On each side of a robot's sliding door, one piece joins three things: a linear carriage, a toothed belt and the door's carrying blade. 4,000 a year.

Datum: middle of the carriage's outer face; x outward, y toward the belt, z up.

- Carriage: 27 wide, its face 13 above a mounting plate. Four M3 threads, 20 × 20, only 4 deep.
- Blade: bears flat at x = 9, with two M4 screws at y = 0, z = ±19.
- Belt: 9 wide, 1.7 thick behind its teeth, running along z at x = −9.7 to −0.7. Its flat back lies at y = 21.15. A separate toothed plate presses on it from the far side, with two M3 screws at x = 4.5, z = ±19.
- On one side of the door, end switches in the mounting plate, noses 1 proud at y = 17.65, sense metal within 3.
- Load: up to 60 N along z, at worst all through one belt.

Every face that matters runs along z, so the block is a slice of a 6061 extrusion, 50 long, and only holes are left to machine.

The body is 9 thick between carriage and blade. A leg reaches inward beside the carriage and backs the belt. It ends 2.5 above the mounting plate and so passes the switches' noses at 1.5, within their 3 mm: the same leg marks both ends of travel.

Next to the belt's seat a heel stands 1.45 higher. The toothed plate is to land on it and squeeze the 1.7 mm belt by 0.25, however hard the screws are turned. As drawn, the plate can't: its 50 mm cover ten of the belt's teeth, 5 apart, but it has grooves for the middle six only, and the two teeth at either end hold it off the heel. It needs all ten grooves before it is made; the block stays as it is.

The carriage screws sit in 6 mm counterbores, 4 deep, so their heads lie under the blade. The 5 mm left below lets an M3 × 8 screw reach 3 into the carriage's 4 mm threads. The blade's M4 threads go right through.

CAD program (CadQuery, mm):

```python
"""Lower block."""

import cadquery as cq

SIDES = (-1, 1)
UPRIGHT = 20
UPRIGHT_X = 174
GUIDE_X = UPRIGHT_X - UPRIGHT / 2
CARRIAGE_H = 13
CARRIAGE_HOLES = 20
BELT_T = 1.7
PULLEY_R = 12.15
BELT_OFFSET = 35
BLOCK_H = 50
BLOCK_FLOOR = 5
BLOCK_SCREW_Z = 19
BELT_SCREW_X = 4.5
BELT_SQUEEZE = 0.25
DOORS = {
    "lower": dict(blade_x=186),
    "upper": dict(blade_x=197.5),
}
CLEAR = {3: 3.4, 4: 4.5, 5: 5.5, 6: 6.6, 8: 9}  # ISO 273 medium
TAP_DRILL = {3: 2.5, 4: 3.3, 5: 4.2, 6: 5, 8: 6.8}


def inward(y):
    """The plane at y that looks toward +y; its x runs toward -x, and its y up."""
    return cq.Workplane(cq.Plane(origin=(0, y, 0), xDir=(-1, 0, 0), normal=(0, 1, 0)))


CARRIAGE_X = GUIDE_X + CARRIAGE_H
BELT_BACK = BELT_OFFSET - PULLEY_R - BELT_T
BLOCK_HEEL = BELT_BACK + BELT_T - BELT_SQUEEZE


def block_section(door):
    """From the carriage's face out to the blade, with a leg that backs the belt."""
    out, leg, heel = DOORS[door]["blade_x"] - CARRIAGE_X, 2.5 - CARRIAGE_H, BLOCK_HEEL
    return [(0, -14), (out, -14), (out, heel), (0.5, heel), (0.5, BELT_BACK), (leg, BELT_BACK), (leg, 14), (0, 14)]


door = "lower"

out = DOORS[door]["blade_x"] - CARRIAGE_X
face = cq.Workplane("YZ", origin=(out, 0, 0))
heel, spots = inward(BLOCK_HEEL), [(-BELT_SCREW_X, s * BLOCK_SCREW_Z) for s in SIDES]

block = (
    cq.Workplane("XY", origin=(0, 0, -BLOCK_H / 2))
    .polyline(block_section(door))
    .close()
    .extrude(BLOCK_H)
    .edges("|Z")
    .fillet(0.4)
    .copyWorkplane(face)
    .rarray(CARRIAGE_HOLES, CARRIAGE_HOLES, 2, 2)
    .cboreHole(CLEAR[3], 6, out - BLOCK_FLOOR)
    .copyWorkplane(face)
    .pushPoints([(0, s * BLOCK_SCREW_Z) for s in SIDES])
    .hole(4, out)
    .copyWorkplane(heel)
    .pushPoints(spots)
    .cboreHole(TAP_DRILL[3], 3, 9, 11)
)

result = block
```
